Join a motor to a planetary gearhead and house a magnetic encoder between them. The motor's face is zero.

- Motor: 22 mm pilot, four M3 holes on a 32 mm circle, 1.0 kg. Its shaft reaches only 25 mm and drives the gearhead, so keep the distance short.
- Gearhead: 60 mm across, with a 46 mm recess at its rear. Four M4 screws on a 53 mm circle come through it and reach 13 mm past its rear face.
- Encoder: a 42 mm round board, 1.6 mm thick, on 4.5 mm spacers with two M2.5 screws 33 mm apart. A 20 mm wide tongue carries a 4.25 mm high socket out to the rim. A magnet turns in the board's middle.

The socket must be able to face any of four ways. Indoors; 30 a year.

The encoder sets the length: a 5 mm floor, 4.5 mm spacers, 1.6 mm board and 4.25 mm socket make 15.35 mm, so the ring is 16 mm long. Aluminium 6061 leaves the magnet's field alone, which a steel housing would not.

Motor pilot, 43 mm room and 45.96 mm spigot are turned in one chucking, so motor and gearhead share an axis. The 8.5 mm wall takes four M4 threads, and 13 mm of engagement is over three diameters. The M3 heads are countersunk into the floor, clear of the board. Two M2.5 threads hold the board.

A 20.6 mm notch, open toward the gearhead, lets the tongue out with 0.3 mm on each side. With both screw patterns at quarter turns, the ring can be clocked four ways. It is anodised orange.

CAD program (FreeCAD, mm):

```python
"""Motor ring."""

import math
import FreeCAD as App
import Part
from FreeCAD import Vector

SLIP = 0.04  # off a turned spigot that is pushed home by hand
LEAD = 0.5  # lead-in chamfer
BREAK = 0.3  # edge break on small pieces
CLEAR = {3: 3.4, 4: 4.5, 6: 6.6, 8: 9}
SUNK_HEAD = 2.24  # ISO 10642 head, in thread diameters
TIE = 4
TIE_CIRCLE = 53
GEAR_D = 60
RING_L = 16
RING_FLOOR, RING_ROOM, RING_SPIGOT_D, RING_SPIGOT_L = 5, 43, 46, 2
BOARD_LIFT = 4.5
TONGUE_W = 20
TONGUE_PLAY = 0.3
BOARD_SCREW = 2.5
BOARD_SCREW_R = 16.5
NOTCH_W = TONGUE_W + 2 * TONGUE_PLAY
BOARD_Z = RING_FLOOR + BOARD_LIFT  # its underside, and the notch's floor; the parts face the gearhead, and the board lifts off over the pinion
MOTOR_PILOT_D = 22
MOTOR_SCREW = 3
MOTOR_CIRCLE = 32


def polar(radius, angle):
    return radius * math.cos(math.radians(angle)), radius * math.sin(math.radians(angle))


def circle_of(diameter, count, first=0):
    """Points evenly spaced on a pitch circle."""
    return [polar(diameter / 2, first + 360 * k / count) for k in range(count)]


def outline(profile):
    """The points, in the XZ plane, of a closed turned profile; a corner is (diameter, z) or (diameter, z, chamfer)."""
    corners = [Vector(c[0] / 2, 0, c[1]) for c in profile]
    points = []
    for k, corner in enumerate(corners):
        size = profile[k][2] if len(profile[k]) > 2 else 0
        neighbours = (corners[k - 1], corners[(k + 1) % len(corners)])
        points += [corner + (n - corner).normalize() * size for n in neighbours] if size else [corner]
    return points


def turned(profile):
    """A turned piece, its half section revolved about Z."""
    points = outline(profile)
    section = Part.Face(Part.makePolygon(points + [points[0]]))
    return section.revolve(Vector(0, 0, 0), Vector(0, 0, 1), 360)


def drill(diameter, depth, top):
    """A hole down from the point top."""
    return Part.makeCylinder(diameter / 2, depth, top - Vector(0, 0, depth))


def countersink(diameter, top):
    """A 90 degree cone down from the point top."""
    return Part.makeCone(0, diameter / 2, diameter / 2, top - Vector(0, 0, diameter / 2))


MOTOR_RING = [
    (GEAR_D, 0, LEAD), (GEAR_D, RING_L, BREAK), (RING_SPIGOT_D - SLIP, RING_L), (RING_SPIGOT_D - SLIP, RING_L + RING_SPIGOT_L, LEAD),
    (RING_ROOM, RING_L + RING_SPIGOT_L, BREAK), (RING_ROOM, RING_FLOOR), (MOTOR_PILOT_D, RING_FLOOR), (MOTOR_PILOT_D, 0, LEAD),
]

ring = turned(MOTOR_RING)
for x, y in circle_of(TIE_CIRCLE, 4, 45):
    ring = ring.cut(drill(TIE, RING_L, Vector(x, y, RING_L)))
for x, y in circle_of(MOTOR_CIRCLE, 4, 45):
    top = Vector(x, y, RING_FLOOR)
    ring = ring.cut(drill(CLEAR[MOTOR_SCREW], RING_FLOOR, top))
    ring = ring.cut(countersink(SUNK_HEAD * MOTOR_SCREW, top))
for x, y in circle_of(2 * BOARD_SCREW_R, 2, 90):
    ring = ring.cut(drill(BOARD_SCREW, RING_FLOOR, Vector(x, y, RING_FLOOR)))
# the notch for the encoder's socket; the gearhead's face closes it
ring = ring.cut(Part.makeBox(GEAR_D, NOTCH_W, RING_L, Vector(0, -NOTCH_W / 2, BOARD_Z)))

result = ring.removeSplitter()
Part.show(result)
```
